- Moves a robot joint: the piston and rod of a double-acting servo cylinder, 21 MPa oil, 57 mm stroke.
- Datum: the piston's rear face at the start of the stroke. The 16 mm bore ends at 66 mm, and its last 1.2 mm flare to let the seal in.
- A steel shim follows, then an oil well of 14 mm bore. At 72 mm stands a bronze guide bush, 8 mm bore, 14 mm outside, 10 mm long. The head ends at 93 mm.
- These places hold for a 1 mm shim. It is ground to between 0.5 and 1.5 mm, to line up the oil ports of barrel and head, and bush and head shift with it.
- A load cell with an M6 thread, 8 mm of it free, must then stand 1.5 mm clear of the head: the elbow draws the rod in up to 1.2 mm further.
- Piston seal: 16 × 11.1 × 2.2 mm. Wear band: 16 × 13 × 2.5 mm. Neither may leave the bore.
- Something must stop the stroke at full push, 4.2 kN. Pull is 3.2 kN.
- The load cell is tightened before the barrel goes on, when only the piston's face can be reached.
- Longest distance between the cylinder's end balls: 234 mm.
- 14 a year.

Piston and rod are one piece, so no joint between them can leak or loosen. It is turned from 420 stainless steel and hardened to about 50 HRC, and the rod is then ground for its seal.

The rod is 7.96 mm in the 8 mm bush. Even if the whole 234 mm were this thin, it would buckle only at about 7.1 kN, against 4.2. The piston is 15.8 mm, so the wear band, not steel, touches the bore.

An 11 mm collar ends 15 mm from the piston's face and meets the bush after 57 mm. With a 1 mm shim, the 9 mm piston is then still wholly in the bore. With the thickest, 1.5 mm, it comes 0.5 mm out, and 0.3 mm of its wear band reaches the flare. The other 2.2 mm still guide it, and neither band nor seal leaves the bore. The collar bears with 94 MPa and leaves 1.5 mm all round for oil in the well.

The M6 stud starts at 94.5 mm, which gives the load cell its 1.5 mm with a 1 mm shim. A 1.5 mm shim leaves only 1 mm, and the elbow would drive the load cell 0.2 mm into the head: there the rod end must be screwed 0.5 mm further into the load cell. A 0.5 mm shim leaves 2 mm, but the collar then meets the bush after only 56.5 mm: there the rod end must be screwed 0.5 mm out, so that the stroke starts 0.5 mm deeper and keeps its 57 mm. The stud's 4.6 mm undercut is the weakest section: 190 MPa at full pull, before tightening. Tightened to 5 kN, so that full pull can't open the joint, it sees about 385 MPa with the twist. Soft 420 yields at about 345 MPa, hardened only above 1,000. A 5 mm hexagon socket in the piston's face holds the rod meanwhile. A slim taper at the rod's end lets the seals slide on uncut.

The part in build123d (millimetres):

```python
"""Cylinder piston rod."""

import math
from types import SimpleNamespace as Sizes
from build123d import *

OIL = 21                                       # MPa
PITCH = {3: 0.5, 4: 0.7, 5: 0.8, 6: 1, 8: 1.25, 10: 1.5, 12: 1.75}
LEAD_IN = 0.4
RUN = 0.04
SLIPPER_W = 2.2                                          # ISO 7425 grooves of the moving seals: PTFE slippers on rubber energisers
SEAL_LEAD = (0.4, 1.2)                                   # 18 degree lead-in on each edge that a moving seal passes
MINI_BANJO = Sizes(name="Small banjo", thread=3, stud=3, eye=6, level=3, flats=5, hexagon=2, tail=4, reach=8, bore=1.6)
VALVE = Sizes(name="Servo valve", long=40, wide=32, base=12, high=34, screw=4, screw_len=20, port=3, port_r=6.1, feed=6.1, feed_past=1.6, hose=5,
              screws=[(u, v) for u in (-13.1, 13.1) for v in (-11.9, 11.9)], pin_at=(-7.1, 7.1), pin=1.5, pin_hole=2)
EYE = Sizes(name="Rod end", bolt=8, bolt_len=25, shank=16.5, head=5, seat=4, ball=15, neck=10.4, cone=14, span=13, rim=20, thick=6, reach=24, thread=6, grip=6)
BARREL_SHIM = 1
SEAL_BORE, PISTON_PLAY = 4.7, 0.1                          # length of the smooth bore behind the head's thread; bush and band keep steel off aluminium


def cylinder_sizes(**given):
    c = Sizes(gap=1.5, **given)                           # gap: load cell to head, retracted
    c.floor = c.eye.reach + c.neck_len + c.wall + 1
    c.point = c.floor - 0.18 * c.bore                     # left by a 140 degree drill
    c.port_z = c.floor + MINI_BANJO.thread / 2            # the base port, which the piston's seal never reaches
    c.lip = c.floor + c.dead + c.stroke + c.piston        # the barrel's end, where the piston stops
    c.mouth = c.lip + BARREL_SHIM                         # the head's floor
    c.stop = c.piston + BARREL_SHIM + c.well              # the end of the rod's collar, which meets the guide bush
    c.head = (c.mouth - c.thread_len, c.mouth - c.thread_len + c.head_len)
    c.thread_end = c.mouth - SEAL_BORE - 2.5              # of the barrel
    c.valve_z = c.mouth + c.valve.port + c.valve.port_r
    c.rod_len = c.head[1] + c.gap - c.floor - c.dead      # piston face to load cell
    c.push, c.pull = (round(OIL * math.pi / 4 * (c.bore ** 2 - d ** 2)) for d in (0, c.rod))
    c.gland_z = c.mouth + c.well + c.bush[1]              # the rod seal's groove, which the guide bush closes
    c.land = (c.piston - SLIPPER_W - c.band[0]) / 3       # of the piston, beside its seal and wear band
    c.stud = (c.rod_len + 1.1, c.rod_len + c.eye.grip + 1)
    return c


RAM = cylinder_sizes(name="Cylinder", bore=16, rod=8, wall=4, stroke=57, dead=4, piston=9, collar=11, key=5, neck=12, neck_len=11, thread_len=13.5, head_len=39.5, back=15, pad=26, half=16,
                     seal_bore=21, well=5, bush=(14, 10), gland=11, wiper=(12, 2.5), piston_groove=11.1, band=(2.5, 1.5), cell=16, cell_len=14, eye=EYE, valve=VALVE)
X, Y, Z = Vector(1, 0, 0), Vector(0, 1, 0), Vector(0, 0, 1)
ACROSS = {"X": (Plane.YZ, X), "Y": (Plane.XZ, Y), "Z": (Plane.XY, Z)}   # a sketch across X has (y, z), across Y (x, z), across Z (x, y)
TURNED = []


def outline(*corners):
    """A polygon; a corner's third number is its radius."""
    with BuildSketch(mode=Mode.PRIVATE) as sketch:
        with BuildLine():
            Polyline(*[c[:2] for c in corners], close=True)
        make_face()
        for c in corners:
            if len(c) > 2 and c[2]:
                fillet(sketch.vertices().sort_by_distance((c[0], c[1], 0))[0], c[2])
    return sketch.sketch


def hexagon(flats):
    with BuildSketch(mode=Mode.PRIVATE) as sketch:
        RegularPolygon(flats / 2, 6, major_radius=False)
    return sketch.sketch


def pad(sketch, axis, start, end, mode=Mode.ADD):
    plane, way = ACROSS[axis]
    return extrude(sketch.moved(Pos(way * start) * plane.location), amount=end - start, dir=way, mode=mode)


def cut(sketch, axis, start=-600, end=600):
    pad(sketch, axis, start, end, Mode.SUBTRACT)


def turn(*section):
    """A section of (radius, z) revolved about z."""
    TURNED.append(section)
    revolve(outline(*section).moved(Plane.XZ.location).faces(), Axis.Z)


c = RAM

piston, rod, stud, (ease, run) = (c.bore - 2 * PISTON_PLAY) / 2, (c.rod - RUN) / 2, c.eye.thread / 2, (k * c.rod / 10 for k in SEAL_LEAD)
(start, end), relief = c.stud, stud - 0.7 * PITCH[c.eye.thread]
grooves = [corner for r, z, wide in ((c.piston_groove / 2, c.land, SLIPPER_W), ((c.bore - RUN) / 2 - c.band[1], 2 * c.land + SLIPPER_W, c.band[0]))
           for corner in ((piston, z), (r, z), (r, z + wide), (piston, z + wide))]
with BuildPart() as part:
    turn((0, c.key + 1.5), (c.key / 2, c.key + 1.5), (c.key / 2, 0), (piston - LEAD_IN, 0), (piston, LEAD_IN), *grooves, (piston, c.piston),
         (c.collar / 2, c.piston), (c.collar / 2, c.stop), (rod, c.stop), (rod, c.rod_len - run), (rod - ease, c.rod_len),
         (relief, c.rod_len), (relief, start), (stud, start), (stud, end - LEAD_IN), (stud - LEAD_IN, end), (0, end))
    cut(hexagon(c.key + RUN), "Z", 0, c.key)

result = part.part
```
